Design the guard that keeps four propellers off walls on a 40.5 g toy quadcopter. Take the craft's centre and the top face of the mounting ears as datum. The rotors stand on the diagonals at radius 50 mm, are 63 mm across, and their lowest edge runs 7.9 mm above the ears. The propellers pull off their shafts by hand. Each diagonal offers three ears, 3.6 mm across: a round hole at radius 59.7, and slots at 49.6 along the diagonal and 8.1 to either side. They take 1.4 mm pins, up to 3.4 deep, and grip them with ribs. A motor head 12.6 mm wide lies between the ears, out to radius 57.7 and 2.8 mm high, with an open gear on top. The guard must stay within 170 mm square, spring back after collisions, and come off by hand. 200,000 are needed a year.

Springing back matters more than stiffness, so the guard is polypropylene, injection moulded in one piece so that a blow at one lobe spreads to all four mounts.

A band 3 mm high and 1.35 mm thick at its lower edge runs round four lobes of 38.9 mm inside radius, joined by concave bends. It clears the blades by 6.1 mm in plan and measures 149.4 mm over the sides. Its top is 7.5 mm above the ears, just under the blades' lowest edge. The inner face leans 4 degrees, which lets it leave the mould.

Three 1.5 mm spokes per lobe, one along the diagonal and two nearly square to it, slope down to posts under the band and so pass well below the blades. Bowed yokes carry them round the motor head. At the pegs the spokes' centre lines lie 1 mm above the ears' top face, so that their undersides clear the ears' rims by about 0.06 mm. With these inner ends 0.2 mm lower, the spokes would dip up to 0.13 mm below that face before they are past the rims, and the guard would not seat. Twelve plain pegs, 1.4 mm by 3 with chamfered ends, push into the ears. Since the spokes and yokes lie under the blades, the propellers must be pulled off before the guard. A bumper on each lobe stands 1.2 mm proud of the band and takes blows along the diagonal.

The model, in CadQuery:

```python
"""Propeller guard. z = 0 lies 23 mm below the top face of the ears."""

import math
import cadquery as cq

ARMS = {"front left": 225, "front right": 135, "rear right": 45, "rear left": 315}
SEAM_Z = 23  # top face of the ears
DRAFT = 1
EARS = [(49.6, -8.1), (59.7, 0), (49.6, 8.1)]
PEG_D, PEG_L, PEG_CHAMFER = 1.4, 3, 0.3
LOBE_CENTRE_R, LOBE_R, WAIST_R = 48.7, 38.9, 8.5  # inner face of the band, at its lower edge
BAND_Z, BAND_H, BAND_T, BAND_LEAN = 27.5, 3, 1.35, 4
SPOKE_D, SPOKE_Z, SPOKE_END_Z, SPOKE_ANGLES = 1.5, 24, 21.1, (-88, 0, 88)  # SPOKE_Z: at the pegs, so that the spokes clear the ears' rims
POST_TOP_W, POST_W, POST_KNEE_Z = 5.2, 4.4, 22.3
YOKE_W, YOKE_H, YOKE_BOW, PEG_HEAD_D, PEG_HEAD_H = 1.3, 1.3, (55.5, 4.7), 2.8, 2
BUMPER_ANGLE, BUMPER_T, BUMPER_H = 15, 1.2, 2.2
KNOB_D, KNOB_ANGLE = 1.6, 24  # ejector knobs behind each waist


def tan(degrees):
    return math.tan(math.radians(degrees))


def polar(r, degrees):
    return cq.Vector(r * math.cos(math.radians(degrees)), r * math.sin(math.radians(degrees)), 0)


def on_all_arms(body):
    arms = cq.Workplane("XY")
    for angle in ARMS.values():
        arms = arms.add(body.rotate((0, 0, 0), (0, 0, 1), angle))
    return arms


def slot_arc(points, z, width, height):
    """A round-ended bar along the arc through three points."""
    points = [cq.Vector(*point) for point in points]
    centre = cq.Edge.makeThreePointArc(*points).arcCenter()
    outer, inner = [
        [p + (p - centre).normalized() * out for p in points] for out in (width / 2, -width / 2)
    ]
    return (
        cq.Workplane("XY", origin=(0, 0, z))
        .moveTo(outer[0].x, outer[0].y)
        .threePointArc(outer[1], outer[2])
        .tangentArcPoint(inner[2], relative=False)
        .threePointArc(inner[1], inner[0])
        .tangentArcPoint(outer[0], relative=False)
        .close()
        .extrude(height)
    )


LOBE_AT = LOBE_CENTRE_R / math.sqrt(2)
WAIST_AT = LOBE_AT + math.sqrt((LOBE_R + WAIST_R) ** 2 - LOBE_AT ** 2)
LOBE_SPREAD = 45 + math.degrees(math.atan2(LOBE_AT, WAIST_AT - LOBE_AT))  # half the angle of a lobe's arc


def guard_outline(out, z):
    """The line of the band's inner face, moved outward."""

    def lobe_end(angle, side):
        return polar(LOBE_CENTRE_R, angle) + polar(LOBE_R + out, angle + side * LOBE_SPREAD)

    start = lobe_end(45, -1)
    outline = cq.Workplane("XY", origin=(0, 0, z)).moveTo(start.x, start.y)
    for quarter in range(4):
        angle = 45 + 90 * quarter
        outline = (
            outline
            .threePointArc(polar(LOBE_CENTRE_R + LOBE_R + out, angle), lobe_end(angle, 1))
            .threePointArc(polar(WAIST_AT - WAIST_R + out, angle + 45), lobe_end(angle + 90, -1))
        )
    return outline.close().val()


def guard_prism(*levels):
    return cq.Workplane(obj=cq.Solid.makeLoft([guard_outline(out, z) for out, z in levels], True))


def guard_inside():
    """The room within the band, whose leaning face the posts continue."""
    return guard_prism(*[((z - BAND_Z) * tan(BAND_LEAN), z) for z in (SPOKE_END_Z - 3, BAND_Z + BAND_H + 1)])


def spoke_end(angle):
    return cq.Vector(LOBE_CENTRE_R, 0, SPOKE_END_Z) + polar(LOBE_R + 0.1, angle)


def guard_post(depth=2):
    """Hangs from the band and takes a spoke's end; its origin is the lobe's centre."""
    wires = []
    for z, half in ((SPOKE_END_Z - SPOKE_D / 2 - 0.1, 0.5), (POST_KNEE_Z, POST_W / 2), (BAND_Z, POST_TOP_W / 2)):
        back = LOBE_R + BAND_T - 0.2 - (BAND_Z - z) * tan(BAND_LEAN)
        points = [(back - depth, -half, z), (back, -half, z), (back, half, z), (back - depth, half, z)]
        wires.append(cq.Wire.makePolygon([cq.Vector(*p) for p in points], close=True))
    return cq.Workplane(obj=cq.Solid.makeLoft(wires, True))


def guard_peg():
    """A peg with its head, at its height in the guard."""
    tip_z = SEAM_Z - PEG_L
    return (
        cq.Workplane("XZ")
        .moveTo(0, tip_z)
        .lineTo(PEG_D / 2 - PEG_CHAMFER, tip_z)
        .lineTo(PEG_D / 2, tip_z + PEG_CHAMFER)
        .lineTo(PEG_D / 2, SEAM_Z)
        .lineTo(PEG_HEAD_D / 2 - (SPOKE_Z - SEAM_Z) * tan(DRAFT), SEAM_Z)
        .lineTo(PEG_HEAD_D / 2, SPOKE_Z)
        .lineTo(PEG_HEAD_D / 2, SEAM_Z + PEG_HEAD_H - 0.5)
        .tangentArcPoint((-0.5, 0.5))
        .lineTo(0, SEAM_Z + PEG_HEAD_H)
        .close()
        .revolve(360, (0, 0, 0), (0, 1, 0))
    )


def make_spider():
    pegs = cq.Workplane("XY")
    for r, t in EARS:
        pegs = pegs.add(guard_peg().translate((r, t, 0)))
    spider = pegs.combine()
    for side in (1, -1):
        bow = [(EARS[2][0], side * EARS[2][1]), (YOKE_BOW[0], side * YOKE_BOW[1]), EARS[1]]
        spider = spider.union(slot_arc(bow, SEAM_Z, YOKE_W, YOKE_H))
    for (r, t), angle in zip(EARS, SPOKE_ANGLES):
        start = cq.Vector(r, t, SPOKE_Z)
        way = spoke_end(angle) - start
        plane = cq.Plane(origin=start, xDir=way.cross(cq.Vector(0, 0, 1)).cross(way), normal=way)
        spider = spider.union(cq.Workplane(plane).circle(SPOKE_D / 2).extrude(way.Length))
    return spider


def make_guard():
    top = BAND_Z + BAND_H

    posts = cq.Workplane("XY")
    for angle in SPOKE_ANGLES:
        posts = posts.add(guard_post().rotate((0, 0, 0), (0, 0, 1), angle).translate((LOBE_CENTRE_R, 0, 0)))

    bumper_line = [
        cq.Vector(LOBE_CENTRE_R, 0, 0) + polar(LOBE_R + BAND_T + 0.2, angle)
        for angle in (-BUMPER_ANGLE / 2, 0, BUMPER_ANGLE / 2)
    ]
    bumper = slot_arc([p.toTuple() for p in bumper_line], BAND_Z, 2 * (BUMPER_T - 0.2), BUMPER_H)

    knobs = cq.Workplane("XY")
    for side in (1, -1):
        p = polar(WAIST_AT, 45) - polar(WAIST_R - BAND_T - 0.1, 45 + side * KNOB_ANGLE)
        knobs = knobs.add(
            cq.Solid.makeCone(
                KNOB_D / 2 + BUMPER_H * tan(DRAFT), KNOB_D / 2, BUMPER_H,
                cq.Vector(p.x, p.y, BAND_Z), cq.Vector(0, 0, 1),
            )
        )

    return (
        guard_prism((BAND_T, BAND_Z), (BAND_T - 0.05, top - 0.35), (BAND_T - 0.3, top))
        .union(on_all_arms(posts))
        .union(on_all_arms(bumper))
        .union(on_all_arms(knobs))
        .cut(guard_inside())
        .union(on_all_arms(make_spider()))
    )


result = make_guard()
```
